Hub for two slow pivots in the tilting head of a glass lifter, one in each of two levers. Each machine has both, so 400 are made a year.

- Datum: middle of the pivot, on its axis.
- It turns between two fixed cheeks with inner faces at ±50, on a fixed 30 mm pin.
- Each lever is a pair of 12 mm plates, inner faces at ±15.5, with 50.4 mm holes. They are welded to the hub.
- Two dry bushes, 30 x 34 x 30 long, one at each end.
- Worst loads: 45 kN across the pin; or 24 kN together with 1.9 kN m that tips the hub sideways.
- The swing is at most 135 degrees, a few times for each pane. Outdoors, no greasing.

The sideways moment governs, so the hub should be as long as the cheeks allow. At 99 mm it leaves half a millimetre at each side and sets the bush centres 69 mm apart. The 1.9 kN m then puts 28 kN on each bush. With its share of the 24 kN, the worse one carries at most 40 kN, or 44 MPa on 30 x 30 mm, which suits a dry composite bush at this slow swing.

The hub is turned from thick S355 tube, as it must weld to the lever plates. An outside of 50 mm fits their holes and leaves an 8 mm wall round the 34 mm seat.

The seat is bored right through after welding, because the seams lie close to the bushes and would distort a finished bore. Chamfers of 1 mm at both ends lead the bushes in. Both pivots use the same piece.

CAD program (CadQuery, mm):

```python
"""Tilt boss. Its axis is z and its origin lies on one end face; the brief's datum, the middle of the pivot, is at z = 49.5."""

import cadquery as cq

INNER = (100, 130, 8)
TILT_BOSS_D = 50
TILT_BUSH = (30, 34, 30)
outside = TILT_BOSS_D
seat = TILT_BUSH[1]
length = INNER[0] - 1
weld = 0

lead = 1 if outside > 40 else 0.5
part = (
    cq.Workplane("XY")
    .circle(outside / 2)
    .extrude(length)
    .edges("%CIRCLE")
    .chamfer(weld or lead)
    .cut(cq.Workplane("XY").circle(seat / 2).extrude(length))
    .edges("%CIRCLE")
    .edges(cq.selectors.RadiusNthSelector(0))
    .chamfer(lead)
)

result = part
```
